Two upright plates, inner faces 300 mm apart, form the core of a pallet truck's chassis. Positions are x from the body's rear face (front negative) and height above ground.

- A bridge plate that carries the drive wheel fits between them, centred at height 369: M10 screws at x -294, -200 and -122, 8 mm pins at -250 and -150.
- A beam, 50 x 40, butts on them at x -60, height 226 to 266. A lift cylinder pushes it down with 19 kN.
- A 20 mm stud, pressed in at (-176, 476), carries a link with 4 kN. The link is 15 mm thick and runs 2 mm off the plate's inner face.
- A link's pin, its 25 mm head 2 mm deep in the plate, moves on an arc from (-60, 417) by (-46, 476) to (-60, 535).
- Pin holes at (-60, 290) and (-176, 144) are reamed from outside. A 13 mm hose with its end fitting passes at (-60, 335).
- M12 switches at x -100, heights 416 and 536.
- Rear wall at x -8, deck rail at height 674.
- The lift's 30 mm cross shaft rises under both plates, from (-60, 85) by (-46, 144) to (-60, 203).
- M6 screws hold an electrical plate at (-251, 284) and (-251, 580), an isolator's bracket on the top edge at (-262, 670) and a scanner's bar on the front edge at height 272. M4 screws hold cable clips at (-160, 529.5), (-235, 515.5), (-235, 555) and (-235, 577).
- 600 a year.

Nearly everything heavy hangs on these two plates, so I let one flat piece locate it all. It is laser-cut from 12 mm S355, and the same piece serves left and right. The stud's hole is cut small and reamed to 20 H7 for the press fit; the 8 mm pin holes and the M4 and M6 holes are drilled.

The cylinder's 19 kN is shared, 9.5 kN a plate. The plate is nearly 450 mm high there, of which the openings leave 161 mm: 9,500 / (161 x 12) = 5 MPa of mean shear, which is little. The thickness comes from the joints. The stud bears on 11 mm between the chamfers of its hole, and the link pulls 15.5 mm from the plate's middle, which tilts the stud in it: 4,000 / (20 x 11) x (1 + 6 x 15.5 / 11) = 172 MPa at the hole's edge, about half of the 355 MPa at which the plate yields. The M12 switches get a full thread. The top and front edges have an M6 hole each.

The openings follow what has to pass. A 50 mm wide window, from 397 to 555, clears the moving pin's head by 7.5 mm at either end. A 28 mm hole and a notch of the same width let drill, reamer and pin reach the two pivots. The hose gets 36 mm. Rounded windows near the top pass cables. The bottom edge steps up from 130 to 226 behind x -100.

CAD program (CadQuery, mm):

```python
"""Web, drawn lying flat: x as in the brief, height as y, thickness from z = 0 to 12. LEFT so points down."""

import cadquery as cq

REAR = (1, 0, 0)
LEFT = (0, -1, 0)
CLEAR = {3: 3.4, 4: 4.5, 5: 5.5, 6: 6.6, 8: 9, 10: 11}  # clearance holes
LEAD_IN = 0.5  # chamfer at both mouths of the stud's hole
DECK_Z = 690
DECK_T = 4
FRAME_T = 8
WEB_T = 12
WEB_X = -312
WEB_FOOT = 130
RAIL_T = 12
RAIL_Z = DECK_Z - DECK_T - RAIL_T
BULKHEAD_T, SHELF_Z = 8, 266
SHELF_TOP = SHELF_Z + FRAME_T
BEAM_Z = 226
SCANNER_BAR_SCREW = 4
TOOL_HOLE, HOSE_HOLE = 28, 36
ISOLATOR_X = -262
ISOLATOR_Z = RAIL_Z - 4
STROKE, ARM_RUN, LINK_RISE = 118, 116, 332
SHAFT = (-60, 85)
LEVER_PIVOT = (SHAFT[0] - ARM_RUN, SHAFT[1] + STROKE / 2)
LINK_FORK, LINK_CHASSIS = (SHAFT[0], SHAFT[1] + LINK_RISE), (LEVER_PIVOT[0], LEVER_PIVOT[1] + LINK_RISE)
CYLINDER_FOOT = (SHAFT[0], 290)
PIN_D = 20
DOWEL_D = 8
LIFT_SWITCHES = [(-100, 416), (-100, 536)]
PORT_Z = 45
RING_Z = 336
RING_H = 25
RING_TOP = RING_Z + RING_H
RING_SEAT = 2
BRIDGE_Z = RING_TOP - RING_SEAT
BRIDGE_T = 20
BRIDGE_SCREWS, BRIDGE_DOWELS = [[(x, BRIDGE_Z + BRIDGE_T / 2) for x in row] for row in ((-294, -200, -122), (-250, -150))]  # through each web
LOOP_CLIP = (-160, 540)
COIL_CLIP_X = -235
CLIP_REACH = 8
COILS = {"motor": (13, 530, 66, 530, 2.75, 445), "brake": (6, 566, 62, 568, 1.25, 554), "encoder": (6, 588, 50, 597, 1.25, 582)}
PLATE_X = -232
PLATE_TOP = 590
PLATE_SCREWS = [(PLATE_X - 19, z) for z in (SHELF_TOP + 10, PLATE_TOP - 10)]  # for an electrical plate, near its lower and upper ends
SCANNER_Z = 268


def holes(d, *points):
    return cq.Workplane("XY").pushPoints(points).circle(d / 2).extrude(WEB_T)


def window(x0, x1, y0, y1, r):
    return (
        cq.Workplane("XY", origin=((x0 + x1) / 2, (y0 + y1) / 2, 0))
        .rect(x1 - x0, y1 - y0)
        .extrude(WEB_T)
        .edges("|Z")
        .fillet(r)
    )


def blind(d, length, at, way):
    """A tapped hole that ends in the point of its tap drill."""
    drill = d - PITCH[d]
    depth = length + 2 * PITCH[d]
    return (
        cq.Workplane(cq.Plane(at, xDir=way, normal=(0, 0, 1)))
        .polyline([(0, 0), (0, d / 2), (length, d / 2), (length, drill / 2), (depth, drill / 2), (depth + 0.3 * drill, 0)])
        .close()
        .revolve(360, (0, 0), (1, 0))
    )


PITCH = {3: 0.5, 4: 0.7, 5: 0.8, 6: 1, 8: 1.25, 10: 1.5, 12: 1.75}
LOOP_CLIP_SCREW = (LOOP_CLIP[0], LOOP_CLIP[1] - 5 / 2 - CLIP_REACH)
COIL_CLIP_SCREWS = [(COIL_CLIP_X, z - d / 2 - CLIP_REACH) for d, z, *_ in COILS.values()]


def make_web():
    web = (
        cq.Workplane("XY")
        .polyline([(WEB_X, WEB_FOOT), (-100, WEB_FOOT), (-100, BEAM_Z), (-BULKHEAD_T, BEAM_Z), (-BULKHEAD_T, RAIL_Z), (-200, RAIL_Z), (-200, ISOLATOR_Z), (-290, ISOLATOR_Z), (WEB_X, 645)])
        .close()
        .extrude(WEB_T)
        .edges("|Z")
        .filter(lambda e: e.Center().x < -99 and e.Center().y < BEAM_Z + 1)
        .fillet(10)
        .cut(window(-238, -160, 645, DECK_Z, 10))  # cables
        .cut(window(-285, -150, 595, 630, 15))
        .cut(window(-125, -28, 590, 655, 15))
        .cut(window(-297, -268, 400, 570, 12))
        .cut(window(-78, -28, LINK_FORK[1] - 20, LINK_FORK[1] + STROKE + 20, 20))  # the upper link's pin rises in it
        .cut(holes(HOSE_HOLE, (SHAFT[0], CYLINDER_FOOT[1] + PORT_Z)))
        .cut(holes(TOOL_HOLE, CYLINDER_FOOT))  # drill, reamer and pin reach the cylinder's lugs through it
        .cut(window(LEVER_PIVOT[0] - TOOL_HOLE / 2, LEVER_PIVOT[0] + TOOL_HOLE / 2, WEB_FOOT - TOOL_HOLE, LEVER_PIVOT[1] + TOOL_HOLE / 2, 12))  # and the levers' lugs through this
        .cut(holes(PIN_D, LINK_CHASSIS))
        .cut(holes(12, *LIFT_SWITCHES))
        .cut(holes(CLEAR[10], *BRIDGE_SCREWS))
        .cut(holes(DOWEL_D, *BRIDGE_DOWELS))
        .cut(holes(6, *PLATE_SCREWS))
        .cut(holes(4, LOOP_CLIP_SCREW, *COIL_CLIP_SCREWS))
    )
    return (
        web.edges("%CIRCLE")
        .filter(lambda e: e.IsClosed() and abs(2 * e.radius() - PIN_D) < 0.01)
        .chamfer(LEAD_IN)
        .cut(blind(6, 12, (ISOLATOR_X, ISOLATOR_Z, WEB_T / 2), LEFT))
        .cut(blind(6, 12, (WEB_X, SCANNER_Z + SCANNER_BAR_SCREW, WEB_T / 2), REAR))
    )


result = make_web()
```
